In a toy helicopter with two rotors on one mast, this shaft drives the upper one from a gear at the bottom, with 4 mN m and 0.2 N of lift at 2,350 rpm. If something stops the blades, the stalled motor puts up to 20 mN m through it. From its foot, a plastic bearing of 1.58 mm bore spans 0.7 to 2.8 mm and the gear, with a 1.48 mm bore, 2.8 to 5.3 mm. A thrust washer, 1.6 x 3, has its lower face at 5.8 mm. A tube of 1.6 mm bore, turning the other way, surrounds the shaft from 6.6 to 91.1 mm. The rotor's hub begins at 91.6 mm; its bore narrows from 1.58 mm behind the lead-in to 1.48 mm at 96.2 mm, steps down to 1.28 mm near 98.5 mm, and ends on a floor at 102 mm. The shaft is fed up through the tube before the hub goes on. We use 500,000 a year.

The tube's 1.6 mm bore sets the diameter: 1.5 mm, with 0.1 mm of play. Length is 102 mm, so that the shaft's end meets the hub's floor.

Lift has to reach the washer, so a collar 2.6 mm across and 0.5 mm thick stands from 5.3 to 5.8 mm. The gear is pressed up against its other side. Upsetting the collar from wire wastes no metal, and the same machine can reduce the neck.

Gear and hub are held by knurls, rolled afterwards. The upper knurl would score the tube on its way through if it stood on the full diameter, so the top 3.5 mm is a 1.3 mm neck. Torsion there is 16 × 4 / (π × 1.3³) = 9 MPa in flight, which is little for stainless steel. With the rotor stopped it is 16 × 20 / (π × 1.3³) = 46 MPa, still under half of what even soft stainless steel bears in shear. Both ends are chamfered to enter their bores.

The part in FreeCAD (millimetres):

```python
"""Inner shaft."""

import FreeCAD as App
import Part
from FreeCAD import Vector

PLAY = 0.2  # the cone that leads to the neck is 1.5 times this long
UPPER_Z = 120
NECK_Z, SHAFT_TOP_Z = 2, 5.8  # in the upper hub: where the shaft's neck begins, and the floor on which it stops
SHAFT_D, SHAFT_LONG, SHAFT_NECK_D, SHAFT_COLLAR = 1.5, 102, 1.3, (2.6, 0.5)  # the knurl on the neck passes the tube's bore
POINT = 0.12  # the chamfer on a pin or shaft, as a share of its diameter
SHAFT_GEAR_LONG = 2.5
CASE_Z = 26.6
COLLAR_Z = CASE_Z + SHAFT_GEAR_LONG
SHAFT_Z = UPPER_Z + SHAFT_TOP_Z - SHAFT_LONG


def pin_profile(d, long):
    """Radius and height along a pin with a point at each end."""
    point = POINT * d
    return [(0, 0), (d / 2 - point, 0), (d / 2, point), (d / 2, long - point), (d / 2 - point, long), (0, long)]


def shaft_profile():
    """Above its gear the inner shaft has a collar, which bears the upper rotor's lift, and in the upper hub a neck."""
    collar, neck = COLLAR_Z - SHAFT_Z, UPPER_Z + NECK_Z - SHAFT_Z
    flange, top = SHAFT_COLLAR[0] / 2, collar + SHAFT_COLLAR[1]
    return [*pin_profile(SHAFT_D, SHAFT_LONG)[:3], (SHAFT_D / 2, collar), (flange, collar), (flange, top), (SHAFT_D / 2, top),
            (SHAFT_D / 2, neck), (SHAFT_NECK_D / 2, neck + 1.5 * PLAY), *pin_profile(SHAFT_NECK_D, SHAFT_LONG)[3:]]


profile = [Vector(r, 0, z) for r, z in shaft_profile()]

face = Part.Face(Part.makePolygon(profile + profile[:1]))
result = face.revolve(Vector(0, 0, 0), Vector(0, 0, 1), 360)
Part.show(result)
```
